The drive of an earthing switch needs three levers: one at each end of a linkage that passes on a 90° turn one to one, and one for the spring that snaps the switch over. One design should serve all three.
- Shafts end in a 14 mm square, 7.8 mm long, behind a shoulder 20 or 25 mm across. An M8 bolt with a 24 mm washer goes into the shaft's end.
- 50 mm from the shaft's axis each lever carries an M10 stud, of a ball joint or of the spring's post. The post's stud is 8 mm long and gets no nut.
- At dead centre the spring pulls with 1,680 N along the lever, 27 mm outside its outer face.
- Levers must come off for service.
- Condensation at night; 4,500 a year.

Because the spring pulls beside the lever and not in its plane, it bends the plate flat-wise, and that decides the thickness. In 8 mm plate the lever arm is 27 + 4 = 31 mm. The 30 mm wide arm then sees 1,680 × 31 / (30 × 8² / 6) = 163 MPa, under the 235 of S235. In 6 mm plate it would be 280 MPa, and the arm would stay bent.

The outline and the 14.1 mm square hole are cut by laser in one go. The plate is a little thicker than the square is long, so the M8 bolt clamps it on the shoulder. A 36 mm hub leaves 8 mm of steel outside the square's corners.

The hole at 50 mm is tapped M10, so the spring's post holds without a nut. The same thread takes the ball joints. All three levers are therefore one part, and equal radii pass the turn on one to one. Zinc plating protects it from condensation.

The part in CadQuery (millimetres):

```python
"""Earthing crank."""

import cadquery as cq

CRANK, CRANK_T, CRANK_W, CRANK_HUB, SQUARE = 50, 8, 30, 36, 14

radius = CRANK

crank = (
    cq.Workplane("XY")
    .center(radius / 2, 0)
    .slot2D(radius + CRANK_W, CRANK_W)
    .extrude(CRANK_T)
)
hub = cq.Workplane("XY").circle(CRANK_HUB / 2).extrude(CRANK_T)

result = (
    crank.union(hub)
    .faces(">Z")
    .workplane(origin=(0, 0, 0))
    .rect(SQUARE + 0.1, SQUARE + 0.1)
    .cutThruAll()
    .pushPoints([(radius, 0)])
    .hole(10)
)
```
